Twenty times a year we need the shaft for a clutch's pawl. Lengths are from the back face of the clutch's inner plate. Two ball bearings with 6.35 mm bores carry it; their inner rings lie from -0.1 to 3.08 mm and from 18.92 to 22.1 mm. A 3 mm thick pawl with a 7 mm bore is pressed on, from 15.4 to 18.4 mm, and rocks with the shaft through 18 degrees once a stride. It brings 360 N, and 455 N in overload. A 37 mm pulley, 3.4 to 14.1 mm along, turns beside the shaft on an axis 22.5 mm away. Its 2 mm cord goes slack at times, and the shaft should keep it from climbing out of the groove.

The pulley's rim comes within 4 mm of this shaft's axis. I use that: a body of 7.5 mm diameter leaves a gap of 0.25 mm, which a 2 mm cord cannot get through.

At 455 N, with the pawl 15.4 mm from one bearing's middle and 3.6 mm from the other's, bending is 455 × 15.4 × 3.6 / 19 = 1,330 N mm. On the 7.02 mm seat that is 39 MPa, so 7075-T6 is enough and lighter than steel.

The journals are 6.34 mm, a slip fit in the bearings, with 0.04 mm of end play at each shoulder. The pawl's seat is 0.02 mm over its bore and ends at a step at 15.4 mm, which sets the pawl's place. All of it is turned in one chucking, so the journals and seat run true.

CAD program (CadQuery, mm):

```python
"""Clutch shaft. The pawl's shaft; it passes close by the pulley's rim, and keeps a slack cord in the groove."""

import cadquery as cq

PRESS = 0.02  # a shaft over its reamed hole
BEARING_SLIP = 0.01  # a journal under its ball bearing's bore: the clutch turns only when it is unloaded
LEAD_IN = 0.3
PLATE_T, GAP = 2.5, 17
BEARING_BORE = 6.35
BEARING_W = 3.175
BEARING_FLANGE_T = 0.58
END_PLAY = 0.04
JOURNAL_D, SHAFT_D, SEAT_D, SEAT_Z = BEARING_BORE - BEARING_SLIP, 7.5, 7, 15.4  # the pawl is pressed on as far as SEAT_Z
SHAFT_ENDS = (PLATE_T + BEARING_FLANGE_T - BEARING_W, PLATE_T + GAP - BEARING_FLANGE_T + BEARING_W)
SHAFT_SHOULDERS = (PLATE_T + BEARING_FLANGE_T + END_PLAY, PLATE_T + GAP - BEARING_FLANGE_T - END_PLAY)

(start, end), (low, high) = SHAFT_ENDS, SHAFT_SHOULDERS
journal, body, seat = JOURNAL_D / 2, SHAFT_D / 2, (SEAT_D + PRESS) / 2
shaft = (
    cq.Workplane("XZ")
    .polyline([(0, start), (journal - LEAD_IN, start), (journal, start + LEAD_IN), (journal, low), (body, low), (body, SEAT_Z), (seat, SEAT_Z),
               (seat, high - LEAD_IN), (seat - 0.1, high), (journal, high), (journal, end - LEAD_IN), (journal - LEAD_IN, end), (0, end)])
    .close()
    .revolve(360, (0, 0, 0), (0, 1, 0))
)

result = shaft
```
